When a drill derrick is laid on its carrier it hangs on two pins, and each pin turns in one of these bushes. The bush sits in a 70 mm hole through a steel plate 50 mm thick. The pin is hardened steel, 59.9 mm in diameter, and is held by lugs that stand 1 mm from each side of the plate. It turns up to 30° at about 2° a second, a few times at each site, under at most 260 kN. Mine water and grit get in. Annual demand is 24.

Slow, heavy and seldom: that suits a plain bronze bush. On a 60 mm pin, and the 48 mm of bore between the chamfers, 260 kN gives 90 MPa. Phosphor bronze bears that at this speed, and wears before the hardened pin does.

It is turned from bronze tube. The outside is 70.1 mm, so it presses into the 70 mm hole with 0.1 mm of interference and needs no other fixing. Pressing closes the bore by about 0.08 mm. I therefore turn it to 60.08 mm, and it ends near 60.00 mm with 0.1 mm of play on the pin, without reaming afterwards.

The length is 50 mm, flush with the plate, because the lugs leave only 1 mm a side. Chamfers of 1 mm on all four edges start the bush in its hole and the pin in the bush.

The part in build123d (millimetres):

```python
"""Nose bush."""

from build123d import *

MAIN_PIN = 90
BIG_PIN = 60
BIG_BUSH = 70
BUSH_CLOSURE = 0.08  # what the bore loses as the bush is pressed in; only a bush for a 90 mm pin, which is ground with more play, gets 0.02 instead
CRADLE_T = 50


def turned(*profile, on=Plane.XY, mode=Mode.ADD):
    """A body of revolution from (diameter, z) corners, about the plane's normal."""
    add(on * Solid.revolve(Face(Wire.make_polygon([(d / 2, 0, z) for d, z in profile])), 360, Axis.Z), mode=mode)


def bushing(d, outside, length, lead=1):
    """A ring with lead-in chamfers."""
    turned((d + 2 * lead, 0), (outside - 2 * lead, 0), (outside, lead), (outside, length - lead), (outside - 2 * lead, length), (d + 2 * lead, length), (d, length - lead), (d, lead))


d = BIG_PIN
seat = BIG_BUSH
length = CRADLE_T

with BuildPart() as part:
    bushing(d + (0.02 if d == MAIN_PIN else BUSH_CLOSURE), seat + 0.1, length)

result = part.part
```
